- Upright plate across a bench machine's base, between floor and deck, behind the joint of the side covers. 120 a year.
- Datum: floor's top, on the base's centre line.
- Deck: underside 66.5 up, 100 to either side. M5 screws come down through it, and up through the floor, at 80 to either side.
- Covers: their lips lie on the floor from 147.5 outwards, 1.5 thick. Inner faces rise at 166 to about 31 up, then lean in by 30°. Their top flanges have their underside 75 up and end 100.5 out.
- A wire loom of 4.6 and four air tubes of 4 pass through near the middle. Two tubes swing sideways, as their far ends travel 64.
- An air hose of 6 in a snap-in bush (7.5 hole) passes 86 to the rear, 22.5 up.
- Load: at most 370 N down, the whole machine and the operator's forearms.

The plate has to carry the deck, back the covers' joint and still let lines through. It is milled from 10 mm 6061-T6 plate and anodised. That thickness leaves 2.5 mm beside the M5 threads in its edges, which a folded sheet couldn't hold.

The outline follows the covers with 0.5 mm of clearance at the skirts, steps up over their lips and rises beside the deck to bear their top flanges.

The window is 130 × 40.5 mm, so the tubes can swing; its corners have a 10 mm radius. It leaves 16 mm of plate under the deck. Taken as a free beam with the whole 370 N in its middle, that strip sees 370 × 130 / 4 = 12,000 N mm. Over a section modulus of 10 × 16² / 6 = 427 mm³ this is 28 MPa, far below the alloy's yield. The threads at 80 mm stand 12.5 mm clear of the window.

CAD program (FreeCAD, mm):

```python
"""Middle cross plate."""

import math
import FreeCAD as App
import Part
from FreeCAD import Vector

LEFT = Vector(-1, 0, 0)
UP = Vector(0, 0, 1)
DOWN = Vector(0, 0, -1)
SHEET = 1.5
BASE_W = 335
FOOT_H = 22
BAR_T = 10
PAN_Z = FOOT_H + BAR_T
FLOOR_Z = PAN_Z + SHEET
DECK_W, DECK_T, DECK_Z = 200, 10, 110
UNDER_DECK = DECK_Z - DECK_T
SHOULDER_Z, SHOULDER_ANGLE = 65, 30
SHOULDER_IN = (DECK_Z - SHOULDER_Z) * math.tan(math.radians(SHOULDER_ANGLE))
COVER_LIP = 20
COVER_GAP = 0.5
CROSS_T = 10
CROSS_SCREW_Y = (-80, 80)
CABLE_WAY_W, CABLE_WAY_Z = 130, (43.5, 84)
BULKHEAD_AT = (86, 56)
MAIN_HOLE = 7.5


def about(size, middle=0):
    return middle - size / 2, middle + size / 2


def drill(shape, d, points, way, depth):
    """Plain holes; a tapped hole is drawn at its thread's diameter."""
    return shape.cut([Part.makeCylinder(d / 2, depth, Vector(*p), way) for p in points])


def prism(points, radii, span):
    """Extrudes a polygon, drawn in (y, z), over a span of x; its corners are rounded by the radii, taken in the points' order."""
    corners = [Vector(span[0], y, z) for y, z in points]
    length = span[1] - span[0]
    solid = Part.Face(Part.makePolygon(corners + corners[:1])).extrude(Vector(length, 0, 0))
    for corner, radius in zip(corners, radii):
        if radius:
            middle = corner + Vector(length / 2, 0, 0)
            edges = [e for e in solid.Edges if e.CenterOfMass.distanceToPoint(middle) < 1e-3]
            solid = solid.makeFillet(radius, edges)
    return solid


def rounded(y, z, radius, span):
    return prism([(y[0], z[0]), (y[1], z[0]), (y[1], z[1]), (y[0], z[1])], [radius] * 4, span)


def cross_plate():
    """Fills the base's section inside the side covers. y runs to the rear from the base's centre line, z up from the bench; the floor's top is at z = 33.5."""
    half, lean = BASE_W / 2 - SHEET - COVER_GAP, math.radians(SHOULDER_ANGLE)
    lip, seat = BASE_W / 2 - COVER_LIP - 1, DECK_W / 2 + COVER_GAP
    rear = [(lip, FLOOR_Z), (lip, FLOOR_Z + SHEET + COVER_GAP), (half, FLOOR_Z + SHEET + COVER_GAP), (half, SHOULDER_Z - SHEET * math.tan(lean / 2)),
            (half - SHOULDER_IN + SHEET * (1 - math.tan(lean)), DECK_Z - SHEET), (seat, DECK_Z - SHEET), (seat, UNDER_DECK)]
    radii = [0, 0, 2, 2, 2, 0, 0]
    plate = prism(rear + [(-y, z) for y, z in rear[::-1]], radii + radii[::-1], about(CROSS_T))
    plate = drill(plate, 5, [(0, y, FLOOR_Z) for y in CROSS_SCREW_Y], UP, 13)
    return drill(plate, 5, [(0, y, UNDER_DECK) for y in CROSS_SCREW_Y], DOWN, 15)


piece = cross_plate()
piece = piece.cut(rounded(about(CABLE_WAY_W), CABLE_WAY_Z, 10, about(CROSS_T)))
piece = drill(piece, MAIN_HOLE, [(CROSS_T / 2, *BULKHEAD_AT)], LEFT, CROSS_T)

result = piece
Part.show(result)
```
